- Centres the rotor of an outer-rotor fan in two bearings. The wheel bolts to the rotor's shell, so no driving torque passes here.
- z 0 is the lower face of the small bearing; z rises towards the inlet.
- Small bearing 6001, z 0 to 8, held both ways, with a DIN 471 circlip under it.
- Large bearing 6002, z 85 to 94, pressed on over the small end.
- Cast aluminium hub: lower face z 96, reamed bore 14.98 up to z 123, then a 12 mm hole open at z 127.5, where the shaft's end shows.
- A sealing cap leaves room down to z −8.
- Hung inlet down, the hub pulls off with 54 N (weight 36, air 18). A spring pushes the large bearing towards the hub with 50 N.
- Damp air at the visible end; 20,000 a year.

The hub must stay on against 54 N, warm too, and run true. A knurl grips but does not centre, so the two jobs are split. A 12 mm straight knurl, 15.2 over its crests, bites into the 14.98 bore. Ground lands on each side of it, about 0.025 tight, do the centring. A 14 mm groove ahead of the knurl takes the chips.

A collar, 18 across and 2 thick, fills the space between hub and large bearing and is the stop for both. The journals are 15.005 and 12.005, a light press for the inner rings. Between them the shaft is 14.9, so the large bearing slides freely to its seat. The small bearing lies between a step and the circlip.

C45 bar is turned, and the journals and the lands are ground in one holding. The 11.8 tip is painted.

CAD program (build123d, mm):

```python
"""Shaft. z = 0 is its lower end, 3.5 below the small bearing's lower face, where the brief has its z 0; z rises towards the inlet in both."""

from build123d import *

UP = (Align.CENTER, Align.CENTER, Align.MIN)
RECESS_Z = 53.5
CORE_TOP_Z = 20
HUB_Z = 22
HUB_BORE = 14.98
HUB_BORE_Z = 49
TIP_D = 11.8
TIP_CHAMFER = 0.6
STACK = 65
STACK_Z = 66
MAIN_BEARING, REAR_BEARING = (15, 32, 9), (12, 28, 8)  # ISO 15 bearings 6002 and 6001: bore, outside, width
MAIN_JOURNAL, REAR_JOURNAL = MAIN_BEARING[0] + 0.005, REAR_BEARING[0] + 0.005  # ISO 286 k5
LOWER_BEARING_Z = 37
SHAFT_TAIL, SHAFT_CHAMFER, SHAFT_WAIST, COLLAR_D, COLLAR_H = 3.5, 0.5, 14.9, 18, 2
KNURL_D, KNURL_L, KNURL_LAND = HUB_BORE + 0.05, 12, 4  # DIN 82 RAA 0.5, drawn plain at its blank's size; 15.2 over the crests
CHIP_GROOVE_D, CHIP_GROOVE_W = 14, 2
GROOVE_D, GROOVE_W, CIRCLIP_T = 11.5, 1.1, 1  # DIN 471 12 x 1
SEAT_LEVEL = STACK_Z + STACK - CORE_TOP_Z
SHAFT_LEVEL = LOWER_BEARING_Z - SHAFT_TAIL
TUBE_Z = SEAT_LEVEL + HUB_Z - COLLAR_H
LOWER_SHOULDER_Z = LOWER_BEARING_Z + REAR_BEARING[2]
SHAFT_L = SEAT_LEVEL + RECESS_Z - SHAFT_LEVEL
TAIL_L, COLLAR_Z, TIP_Z = LOWER_SHOULDER_Z - SHAFT_LEVEL, TUBE_Z - SHAFT_LEVEL, SEAT_LEVEL + HUB_BORE_Z - 1 - SHAFT_LEVEL  # along the shaft
JOURNAL_Z, KNURL_Z = COLLAR_Z - MAIN_BEARING[2] - 1, COLLAR_Z + COLLAR_H + KNURL_LAND


def turned(corners):
    """A solid of revolution from corners (r, z), or (r, z, radius) where they are rounded."""
    with BuildPart() as body:
        with BuildSketch(Plane.XZ) as section:
            Polygon(*[c[:2] for c in corners], align=None)
            for r, z, radius in [c for c in corners if len(c) == 3]:
                fillet(section.vertices().sort_by_distance((r, z, 0))[0], radius)
        revolve(axis=Axis.Z)
    return body.part


def make_ring(outer, bore, height):
    with BuildPart() as ring:
        Cylinder(outer / 2, height, align=UP)
        Hole(bore / 2)
    return ring.part


rear, main, waist, tip, c = REAR_JOURNAL / 2, MAIN_JOURNAL / 2, SHAFT_WAIST / 2, TIP_D / 2, SHAFT_CHAMFER
tail = [(0, 0), (rear - c, 0), (rear, c), (rear, TAIL_L), (waist - 0.3, TAIL_L), (waist, TAIL_L + 0.3)]
middle = [(waist, JOURNAL_Z - 0.5), (main, JOURNAL_Z), (main, COLLAR_Z), (COLLAR_D / 2, COLLAR_Z), (COLLAR_D / 2, COLLAR_Z + COLLAR_H), (main, COLLAR_Z + COLLAR_H)]
head = [(main, TIP_Z - 1.5), (main - 0.4, TIP_Z), (tip, TIP_Z), (tip, SHAFT_L - TIP_CHAMFER), (tip - TIP_CHAMFER, SHAFT_L), (0, SHAFT_L)]
with BuildPart() as shaft:
    add(turned(tail + middle + head))
    with Locations((0, 0, KNURL_Z)):  # the knurl bites into the hub, and a ground land on either side centres it
        Cylinder(KNURL_D / 2, KNURL_L, align=UP)
    with Locations((0, 0, KNURL_Z + KNURL_L)):  # room for the chips ahead of the knurl
        add(make_ring(COLLAR_D, CHIP_GROOVE_D, CHIP_GROOVE_W), mode=Mode.SUBTRACT)
    with Locations((0, 0, SHAFT_TAIL - CIRCLIP_T)):  # circlip groove
        add(make_ring(COLLAR_D, GROOVE_D, GROOVE_W), mode=Mode.SUBTRACT)

result = shaft.part
```
